The lamp's base has a 1.5 mm aluminium wall, and an M6 screw through it holds up the bottom tray. We need a piece behind the wall that doubles it there.

Take the screw's centre as datum. The wall has a 6.6 mm hole for the screw and a 4.9 mm hole 18.5 mm to each side for holding this piece. The wall's lower edge is 14 mm below the screw, and a side panel's flange starts 29 mm to one side. Between wall and tray there is 2 mm, some of which must stay free so that the tray slides in. The tray reaches up to the screw only with a tab 22 mm wide, centred on it; to each side of the tab its edge ends 4 mm below the screw's centre, which leaves room for a rivet's tail.

Each screw carries about 11 N of the lamp's weight, and its tightening draws the tray up against this piece. There are four in a lamp, so 4,000 a year. The lamp is used in dry rooms.

Of the 2 mm available, 1.5 mm goes to the plate and 0.5 mm stays as play for the tray. Wall and plate together give the screw 3 mm to clamp on. The material is aluminium 5052, the same metal as the wall.

The outline is 56 × 20 mm with 3 mm corners. Its ends are 28 mm from the screw, 1 mm clear of the panel's flange, and its lower edge is 4 mm above the wall's. Each 4.9 mm hole keeps 7 mm of metal towards the end.

The plate is symmetrical, so it fits either way round at all four places. It is laser cut and tumbled, which breaks the edges without handwork.

The part in FreeCAD (millimetres):

```python
"""Backing plate."""

import FreeCAD as App
import Part
from FreeCAD import Vector

T = 1.5  # the plate's thickness, the same as the wall's
SIDES = (-1, 1)
CLEAR = {4: 4.5, 5: 5.5, 6: 6.6}  # clearance drills
BACKING_RIVET_HOLE, BACKING_RIVET_PITCH = 4.9, 37
BACKING_L, BACKING_W, BACKING_CORNER = 56, 20, 3
BACKING_HOLES = [(BACKING_RIVET_HOLE, [(s * BACKING_RIVET_PITCH / 2, 0) for s in SIDES]), (CLEAR[6], [(0, 0)])]

# doubles the wall under a tray screw
plate = Part.makeBox(BACKING_L, BACKING_W, T, Vector(-BACKING_L / 2, -BACKING_W / 2, 0))
upright = [e for e in plate.Edges if abs(e.tangentAt(e.FirstParameter).z) > 0.99]
plate = plate.makeFillet(BACKING_CORNER, upright)
for d, places in BACKING_HOLES:
    for x, y in places:
        plate = plate.cut(Part.makeCylinder(d / 2, T, Vector(x, y, 0)))

result = plate
Part.show(result)
```
